This is the upper shell of an SFP+ optical plug. It closes the lower shell against dust and radio leakage and takes the chip's heat. Sizes in mm; x from the stop face toward the cable, z up from the underside.

- Lower shell: channel 11.0 wide between walls that end at z 8.5, with earthing ribs inside; a bridge across the rear, x −47.5 to −46.1, underside z 7.35; nose joint at z 4.2, x 0 to 7.5.
- Two M1.6 countersunk screws, heads Ø3, at (4.3, ±4.8).
- Board top z 3.25. Chip 4 x 4 at x −30, top z 4.15, under a soft 3 mm pad that wants 15% squeeze.
- Optics reach z 7.28 between x −25 and −12.
- Cable flange Ø5.6 x 1 from x −1.5, axis z 4.2; half of a 90 N pull.
- On the same axis, half in each shell: crimp ring, Ø4.3 from x −0.5 to 2.5, then pressed to a flat 5.75 wide x 2.25 high from x 3.7 to 7.2; boot, with a lip 7.0 x 4.8 from x 5.3 to 6.6 and a neck 7.0 x 3.6 from there to 7.5.
- Opening for the host's connector: from the rear to x −37.1, under the bridge.
- Earthing collar round both shells, x −16.1 to −0.2.
- Ports at 14.25 pitch.
- 200,000 a year, from tools that open straight.

The cover must conduct heat and shield, so it is a zinc die casting with a straight pull, nickel plated.

Its lid is 0.8 mm thick with the top at z 8.25. That puts the ceiling at 7.45, 0.17 mm over the optics. A 0.7 mm tongue hooks under the rear bridge, so only the nose needs screws. Skirts 0.8 mm thick at the ceiling reach down inside the walls and wedge on the ribs.

A nest in the ceiling has its floor at z 6.7. The pad is then 6.7 − 4.15 = 2.55 mm thick, squeezed by 15%, and the nest's rim keeps it in place. The ends of a shield wall and two feet stop 0.1 mm above the board, so a thick board still goes in.

The nose cap is 13.8 mm wide, inside the port pitch, and the screw heads are sunk 0.5 mm. A saddle holds the upper half of the cable flange and laps the joint between walls and cap.

CAD program (CadQuery, mm):

```python
"""Cover."""

from math import radians, tan
import cadquery as cq

REAR = -47.5
HEIGHT = 8.5
CORNER = 0.5
OPEN_X = REAR + 10.4
CARD_T = 1.0
CARD_Z = 2.25
CARD_TOP = CARD_Z + CARD_T
NOSE_L, NOSE_HALF, NOSE_TOP, SEAM = 7.5, 6.9, 8.65, 4.2
LID_HALF = 5.35
LID_TOP = 8.25
BRIDGE_X = -46.1
WALL, BLEND, OUT_DRAFT, IN_DRAFT, SHUT_DRAFT, PLAY = 0.8, 0.3, 0.6, 1.5, 3.0, 0.1
LID_X, CEILING = BRIDGE_X + 2 * PLAY, LID_TOP - WALL
BRIDGE_Z = 7.35
LEDGE_HALF = 4.5
ROOM_END = 2.5
SADDLE_X = -2.6
DECK_X = -11.5
FOOT_X = -26.5
SCREW_X = 4.3
SCREW_Y = 4.8
SCREW_D = 1.6
SCREW_BORE = 3.2
SCREW_SUNK = 0.5
SCREW_HEAD_H = 1.0
SCREWS = [(SCREW_X, SCREW_Y), (SCREW_X, -SCREW_Y)]
COLLAR_X = -16.1
RECESS = 0.1
SLIDER_X = 0.8
BOOT_R = 1.2
BOOT_LIP_L, BOOT_NECK_L, BOOT_LIP, BOOT_NECK = 1.3, 0.9, (7.0, 4.8), (7.0, 3.6)
ANCHOR_X = -1.5
ANCHOR_FLANGE = 5.6
ANCHOR_FLANGE_T = 1.0
ANCHOR_L = 4.0
TUBE_D = 4.5
RING_X = ANCHOR_X + ANCHOR_FLANGE_T
RING_ROUND = ANCHOR_L - ANCHOR_FLANGE_T
RING_STEP = 1.2
RING_FLAT = (5.75, 2.25)
CHIP_X, CHIP_W, CHIP_H, PAD_T, PAD_SQUEEZE = -30.0, 4.0, 0.9, 3.0, 0.45  # the pad holds the board down on its ledges


def plan(x0, x1, half, z, y=0, radius=0):
    """A level rectangle at height z."""
    sketch = cq.Sketch().rect(x1 - x0, 2 * half)
    if radius:
        sketch = sketch.vertices().fillet(radius)
    return cq.Workplane("XY", origin=((x0 + x1) / 2, y, z)).placeSketch(sketch)


def side_view(points):
    """An outline of (x, z) points, standing at y = 0."""
    return cq.Workplane("XZ").polyline(points).close()


def section(x, size, radius, z=0):
    """A rounded rectangle across the plug."""
    sketch = cq.Sketch().rect(*size).vertices().fillet(radius)
    return cq.Workplane("YZ", origin=(x, 0, z)).placeSketch(sketch)


def oval(x, size, z=0):
    """A section across the plug with half-round edges; round, if its sizes are equal."""
    plane = cq.Workplane("YZ", origin=(x, 0, z))
    return plane.slot2D(*size) if size[0] > size[1] else plane.circle(size[0] / 2)


def cable_seat():
    """The room for fibres, anchor, crimp ring and boot, half in each shell."""
    lip_x, neck_x = NOSE_L - BOOT_NECK_L - BOOT_LIP_L - PLAY, NOSE_L - BOOT_NECK_L
    step_x, wide = RING_X + RING_ROUND, RING_FLAT[0] + 2 * PLAY
    rooms = [(SADDLE_X - 1, step_x, (TUBE_D, TUBE_D)), (ANCHOR_X - PLAY, RING_X, [ANCHOR_FLANGE + 2 * PLAY] * 2),
             (step_x - PLAY, step_x + RING_STEP + PLAY, (wide + PLAY, TUBE_D + PLAY)), (step_x, lip_x, (wide, RING_FLAT[1] + PLAY))]
    seat = section(lip_x, [s + PLAY for s in BOOT_LIP], BOOT_R, SEAM).extrude(neck_x - lip_x)
    seat = seat.union(section(neck_x, BOOT_NECK, BOOT_R, SEAM).extrude(2))
    for x0, x1, size in reversed(rooms):
        seat = seat.union(oval(x0, size, SEAM).extrude(x1 - x0))
    return seat


def lean(z, z0=SEAM):
    """How far a face on which the die halves shut has leaned at height z."""
    return (z - z0) * tan(radians(SHUT_DRAFT))


skirt_z, skirt_y, recess_x = 5.7, LID_HALF - WALL / 2, COLLAR_X - PLAY
nest, nest_z = CHIP_W / 2 + 2 * PLAY, CARD_TOP + CHIP_H + PAD_T - PAD_SQUEEZE

# nose cap
cover = (
    plan(-1, NOSE_L, NOSE_HALF, SEAM)
    .extrude(NOSE_TOP - SEAM, taper=OUT_DRAFT)
    .faces(">Z").edges().fillet(CORNER)
    .cut(side_view([(-2, SEAM), (lean(NOSE_TOP), SEAM), (0, NOSE_TOP), (-2, NOSE_TOP)]).extrude(NOSE_HALF, both=True))
)

# lid, with a ridge that guards the collar's edge, skirts inside the walls and a tongue that goes under the bridge
cover = cover.union(plan(LID_X, 1, LID_HALF, LID_TOP, radius=0.5).extrude(-WALL))
cover = cover.union(
    side_view([(recess_x - 0.5, LID_TOP), (1, LID_TOP), (1, HEIGHT - RECESS), (recess_x, HEIGHT - RECESS), (recess_x, HEIGHT),
               (recess_x - 0.25, HEIGHT)]).extrude(LID_HALF, both=True)
)
for side in (1, -1):
    cover = cover.union(
        plan(LID_X + 1, SADDLE_X + 1, WALL / 2, CEILING, side * skirt_y).extrude(skirt_z - CEILING, taper=IN_DRAFT)
    )
cover = cover.union(
    side_view([(REAR + 0.4, BRIDGE_Z - 0.7), (LID_X + 1.5, BRIDGE_Z - 0.7), (LID_X + 1.5, CEILING), (LID_X, CEILING),
               (LID_X, BRIDGE_Z), (REAR + 0.4, BRIDGE_Z)]).extrude(LEDGE_HALF + PLAY, both=True)
)

# shield wall and feet, which clear the thickest card; nest for the thermal pad
cover = cover.union(plan(OPEN_X, OPEN_X + 1.1, LID_HALF, CEILING).extrude(CARD_TOP + PLAY - CEILING, taper=IN_DRAFT))
cover = cover.cut(plan(OPEN_X, OPEN_X + 1.1, LEDGE_HALF, CARD_TOP).extrude(0.25))
for side in (1, -1):
    cover = cover.union(
        plan(FOOT_X - 1, FOOT_X + 1, 0.5, CEILING, side * (LID_HALF - 0.5)).extrude(CARD_TOP + PLAY - CEILING, taper=IN_DRAFT)
    )
cover = cover.union(
    plan(CHIP_X - nest - WALL, CHIP_X + nest + WALL, nest + WALL, CEILING, radius=1.2).extrude(nest_z - 1 - CEILING, taper=IN_DRAFT)
)
cover = cover.cut(plan(CHIP_X - nest, CHIP_X + nest, nest, nest_z - 1, radius=0.5).extrude(1, taper=IN_DRAFT))
blend_half = LEDGE_HALF - 2 * PLAY
cover = cover.edges(
    cq.selectors.BoxSelector((OPEN_X - 1, -blend_half, CEILING - 0.01), (DECK_X, blend_half, CEILING + 0.01))
).fillet(BLEND)

# cable saddle, which laps the joint between walls and cap; pockets and screw holes
cover = cover.union(plan(SADDLE_X, ROOM_END, LID_HALF, CEILING).extrude(SEAM - CEILING, taper=IN_DRAFT))
for side in (1, -1):
    cover = cover.cut(
        plan(SLIDER_X, ROOM_END, WALL, SEAM, side * (LID_HALF - WALL)).extrude(CEILING - SEAM, taper=IN_DRAFT)
    )
cover = cover.cut(cable_seat())
screw_z = NOSE_TOP - SCREW_SUNK - SCREW_HEAD_H + (SCREW_BORE - SCREW_D) / 2
screw_plane = cq.Workplane("XY", origin=(0, 0, screw_z))
cover = cover.copyWorkplane(screw_plane).pushPoints(SCREWS).cskHole(SCREW_D + 2 * PLAY, SCREW_BORE, 90)
cover = cover.cut(screw_plane.pushPoints(SCREWS).circle(SCREW_BORE / 2).extrude(NOSE_TOP))

result = cover
```
